This contact takes 15 A from the upper cap of a cartridge fuse to a screw terminal. Positions are in mm, up from the holder's middle and out from the rail's face. The cap is 10.3 in diameter, spans 5 to 15 up, has its axis 23 out, and swings in from the front. It needs 10 to 30 N from each side. The housing's floor is 7.6 out. A wall between 14.6 and 15.9 up leaves a gap only 1.5 high at that floor. Beyond it, a slot 6.4 wide from 24.2 to 25.5 up leads outwards to the terminal. There an M5 screw at 30.5 up presses on the contact with about 2 kN, and the conductor lies against its back, 24 out. The air reaches 80 °C. 80,000 are needed yearly.

One strip has to be both spring and conductor, so it is phosphor bronze, 0.8 mm thick, blanked, formed and tinned. The tail is 6 mm wide to fit the slot and carries 15 A at 3.1 A/mm². It runs up along the floor under the wall, outwards through the slot, then turns up under the screw.

Two flat legs, also 6 mm wide, stand out from the base, 15 mm behind the fuse's axis. That length makes them soft enough. They are drawn as they sit on the fuse, 10.3 mm apart, and must be formed about 4.5° further in to press. I estimate 16 N a leg, which gives 16 × 15 / 0.64 = 375 MPa at the root. Grip after heat is to be tested.

The tips flare outwards because the cap arrives from the front. Bends have an inner radius of 1.6 mm, twice the thickness, so the bronze doesn't crack.

The part in OpenSCAD (millimetres):

```openscad
// Fuse clip. x (u) runs across the holder, y (v) up from its middle, z (w) out from the rail's face.

$fn = 96;

TERMINAL_V = 30.5;
FUSE_D = 10.3;
FUSE_AT = [-4, 23];
// w of the tail's back, against which the conductor is clamped, and of the middle of the base's strip
SEAT = 24;
CLIP_FLOOR = 8;
RISER = 24.85;
CLIP_T = 0.8;
CLIP_W = 6;
CLIP_BEND = 1.6;
BUS_JAWS = [8.4, 14.4];
CLIP_TAIL = [[RISER, CLIP_FLOOR], [RISER, SEAT + CLIP_T / 2], [TERMINAL_V + 4.5, SEAT + CLIP_T / 2]];  // middle of the strip (v, w)
JAW_U = (FUSE_D + CLIP_T) / 2;
CLIP_LEG = [[JAW_U, CLIP_FLOOR], [JAW_U, FUSE_AT[1] + 1.5], [JAW_U + 0.8, FUSE_AT[1] + 3.3]];  // (u, w): flared for the upper cap

function mirrored(half) =
    concat([for (i = [len(half) - 1 : -1 : 0]) [-half[i][0], half[i][1]]], half);

function unit(v) = v / norm(v);
function left(v) = [-v[1], v[0]];

// One side of a bend at p, from direction d0 to d1: r is the radius of
// the middle line, side the distance to its left.
function bend(p, d0, d1, r, side) =
    let (
        turn = atan2(cross(d0, d1), d0 * d1),
        n0 = left(d0),
        sr = sign(turn) * r,
        centre = p - d0 * r * tan(abs(turn) / 2) + sr * n0,
        steps = ceil($fn * abs(turn) / 360)
    )
    [for (i = [0 : steps])
        let (a = turn * i / steps)
        centre + (side - sr) * (n0 * cos(a) + left(n0) * sin(a))];

function strip_side(points, r, side) =
    let (
        last = len(points) - 1,
        d = [for (i = [0 : last - 1]) unit(points[i + 1] - points[i])]
    )
    concat(
        [points[0] + side * left(d[0])],
        [for (i = [1 : last - 1]) each bend(points[i], d[i - 1], d[i], r, side)],
        [points[last] + side * left(d[last - 1])]
    );

// Section of a bent strip, from its middle line and its inner bend radius.
module strip(points, t, radius) {
    a = strip_side(points, radius + t / 2, t / 2);
    b = strip_side(points, radius + t / 2, -t / 2);
    polygon(concat(a, [for (i = [len(b) - 1 : -1 : 0]) b[i]]));
}

module clip_tail(jaws) {
    rotate([90, 0, 90])
        linear_extrude(height = CLIP_W, center = true)
            strip(concat([[jaws[0], CLIP_FLOOR]], CLIP_TAIL), CLIP_T, CLIP_BEND);
}

module clip_jaws(jaws) {
    translate([0, jaws[0], 0])
        rotate([90, 0, 0])
            mirror([0, 0, 1])
                linear_extrude(height = jaws[1] - jaws[0])
                    strip(mirrored(CLIP_LEG), CLIP_T, CLIP_BEND);
}

union() {
    clip_tail(BUS_JAWS);
    clip_jaws(BUS_JAWS);
}
```
